Surface magnets for eight poles sit round a 90 mm stack of these sheets, with their inner faces 23.53 mm from the axis, including 0.03 mm for glue; each spans 42°. The stack is pressed on a steel shaft 34.05 mm across, which has a keyway 4 mm wide with its floor 15.5 mm from the axis. It passes 29.4 N m at peak and turns at up to 5,000 rpm. About 540,000 sheets are needed a year.

The magnets turn with this iron, so its field is nearly steady and thin, low-loss sheet would be wasted. M400-50A at 0.5 mm needs 180 sheets for the stack. At 540,000 sheets a year they are stamped; a compound die cuts bore and rim together, so that they run true.

The ring is 47 mm outside and 34 mm inside, which gives a 0.05 mm press on the shaft. Its 6.5 mm of iron carries the flux of half a magnet, 8.6 mm wide: at 1 T in the gap that makes about 1.3 T, below saturation.

A tab 3.9 mm wide runs in the keyway and lines up the sheets. It stops 0.2 mm above the floor, so it can't lift the sheet off its seat. If the press fit gave nothing, each tab would carry only 29.4 / 180 / 0.016 = 10 N.

The model, in CadQuery:

```python
"""Rotor lamination."""

import cadquery as cq

CORE_SEAT_D = 34
CORE_KEY_W, CORE_KEY_H = 4, 1.5
SHEET_T = 0.5
CORE_D = 47


def rotor_sheet():
    sheet = cq.Workplane("XY").circle(CORE_D / 2).circle(CORE_SEAT_D / 2).extrude(SHEET_T)
    # the tab that runs in the shaft's long keyway
    tab = (
        cq.Workplane("XY")
        .center(-CORE_SEAT_D / 2, 0)
        .rect(2 * CORE_KEY_H - 0.4, CORE_KEY_W - 0.1)
        .extrude(SHEET_T)
        .edges("|Z")
        .fillet(0.3)
    )
    return sheet.union(tab)


result = rotor_sheet()
```
